The front cover of a cleaning robot needs two footholds on the frame, one at each side of the middle. Please design the fitting; both are the same, 600 a year.

Use the cover's inner face, at the level of the frame deck's underside, as datum.

- The cover is 3 mm ABS and leans back 4.5° from the vertical. No screw may show on its front.
- The deck is a 5 mm steel plate. Its front edge is 10 behind the datum, and it has an M5 thread 28 behind, open from below.
- In service the fitting must come undone from underneath, without harming the cover.

Reckon with a person pulling or pushing the cover with 100 N at each fitting, about 15 above the datum. Splashes with detergent reach this place.

No screw may show, so the fitting is bonded to the cover and screwed to the deck: an angle with its foot under the deck and its upright in the 10 mm gap in front.

The upright is folded 4.5° off square, so it lies flat on the leaning cover and the glue line stays even. It is 30 wide and rises 29, which gives about 800 mm² of bond.

100 N acting 15 up bends the strip with 1.5 N m. At 30 × 2 mm that is 20 mm³, or 75 MPa, well within 5052-H32. This alloy also folds at a 2 mm inside radius without cracking and needs no coating against splashes.

The foot is 38 long with a 6.4 mm hole at 28. That leaves 0.7 of play round the M5 screw for the scatter of a formed cover. The part is laser-cut, folded and deburred.

The model, in OpenSCAD:

```openscad
// Shield bracket.

$fn = 96;

SHIELD_LEAN = 4.5;
BRACKET_T = 2;
BRACKET_W = 30;
BRACKET_H = 30;
BRACKET_FOOT = 38;
BRACKET_HOLE = 28;
eps = 0.01;

function arc(centre, radius, from, to, steps = 32) =
    [for (i = [0 : steps])
        let (a = from + (to - from) * i / steps)
        centre + radius * [cos(a), sin(a)]];

// Side view (x, z) of the sheet, with an inside radius of one thickness.
module profile(lean) {
    heel = BRACKET_T / 2 * (1 - tan(lean));
    top = [heel + BRACKET_H * tan(lean), BRACKET_H - BRACKET_T / 2];
    across = BRACKET_T / 2 * [-cos(lean), sin(lean)];
    bend = [heel + 1.5 * BRACKET_T * tan((90 + lean) / 2), BRACKET_T];

    polygon(concat(
        [[BRACKET_FOOT, 0], [BRACKET_FOOT, -BRACKET_T]],
        arc(bend, 2 * BRACKET_T, 270, 180 - lean),
        [top + across, top - across],
        arc(bend, BRACKET_T, 180 - lean, 270)
    ));
}

module bracket(lean) {
    difference() {
        rotate([90, 0, 0])
            linear_extrude(BRACKET_W, center = true)
                profile(lean);
        translate([BRACKET_HOLE, 0, -BRACKET_T - eps])
            cylinder(r = 3.2, h = BRACKET_T + 2 * eps);  // also takes an M5 self-clinching nut
    }
}

bracket(SHIELD_LEAN);
```
